We need the lower pivot for a robot fish's tail joints. It is fixed in a nylon arm and turns in a bush above it. Heights are from the arm's underside.

- Arm: 8 mm thick, with a 4.1 mm hole. From below, a 6 mm counterbore 2 mm deep.
- An M4 nut is held captive in the arm from 4.7 to 7.9 mm.
- Bush: 3.0 mm bore, from 8.3 to 11.4 mm. The servo's case begins at 11.5 mm and must not be touched.
- It goes in from below, after arm and servo are together, and comes out the same way.
- Side load at the bush: 250 N in a knock.
- Fresh and pool water. Make 120 a year.

Screw and pivot are one piece, so a single part clamps the arm and carries the joint. It is 316 stainless against pool water, turned with thread and journal in one chucking so that the journal runs true.

The 5.5 mm head seats in the counterbore, and the M4 thread pulls the nut toward it, clamping 2.7 mm of nylon. The nut is plain and nylon creeps, so the thread gets threadlocker, which keeps the pin from working loose as the tail beats. The journal is 2.95 mm, smaller than the nut's core, so it passes through the nut on its way to the bush. It ends at 11 mm, 0.5 mm short of the servo.

The side load acts about 1.55 mm above the journal's foot: 250 × 1.55/(π × 2.95³/32) = 154 MPa, below the steel's yield of about 200 MPa. A 1.5 mm relief under the head gives the thread a run-out. A broached 2.5 mm hexagon takes the key.

The part in build123d (millimetres):

```python
"""Idler pin. An M4 socket screw that ends in a journal. The head bears at z = 0."""

from build123d import *

EDGE = 0.3                     # broken edges of turned pieces
CUT = Mode.SUBTRACT
PIN_HEAD_D = 5.5
PIN_HEAD_H = 3
PIN_THREAD = 4
PIN_THREAD_L = 6.1
PIN_D = 2.95
PIN_L = 9
PIN_RELIEF_D, PIN_RELIEF_W, PIN_SOCKET_AF, PIN_SOCKET_DEPTH, PIN_PILOT_DEPTH = 3, 1.5, 2.5, 1.6, 2


def rod(start, way, d, length, mode=Mode.ADD):
    with Locations(Plane(start, z_dir=way)):
        Cylinder(d / 2, length, align=(Align.CENTER, Align.CENTER, Align.MIN), mode=mode)


def hexagon(plane, af):
    with BuildSketch(plane) as sketch:
        RegularPolygon(af / 2, 6, major_radius=False)
    return sketch.sketch


def outline(plane, points):
    with BuildSketch(plane) as sketch:
        with BuildLine():
            Polyline(*points, close=True)
        make_face()
    return sketch.sketch


def turned(points, mode=Mode.ADD):
    """Revolves (radius, z) points about the z axis."""
    revolve(outline(Plane.XZ, points), Axis.Z, mode=mode)


def level(z):
    return Plane.XY.offset(z)


UP = (0, 0, 1)

with BuildPart() as pin:
    head, thread, relief, journal = PIN_HEAD_D / 2, PIN_THREAD / 2, PIN_RELIEF_D / 2, PIN_D / 2
    turned([(0, -PIN_HEAD_H), (head - EDGE, -PIN_HEAD_H), (head, EDGE - PIN_HEAD_H), (head, 0), (relief, 0), (relief, PIN_RELIEF_W),
            (thread, PIN_RELIEF_W), (thread, PIN_THREAD_L - thread + journal), (journal, PIN_THREAD_L),
            (journal, PIN_L - EDGE), (journal - EDGE, PIN_L), (0, PIN_L)])
    extrude(hexagon(level(-PIN_HEAD_H), PIN_SOCKET_AF), PIN_SOCKET_DEPTH, mode=CUT)
    rod((0, 0, -PIN_HEAD_H), UP, PIN_SOCKET_AF, PIN_PILOT_DEPTH, CUT)

result = pin.part
```
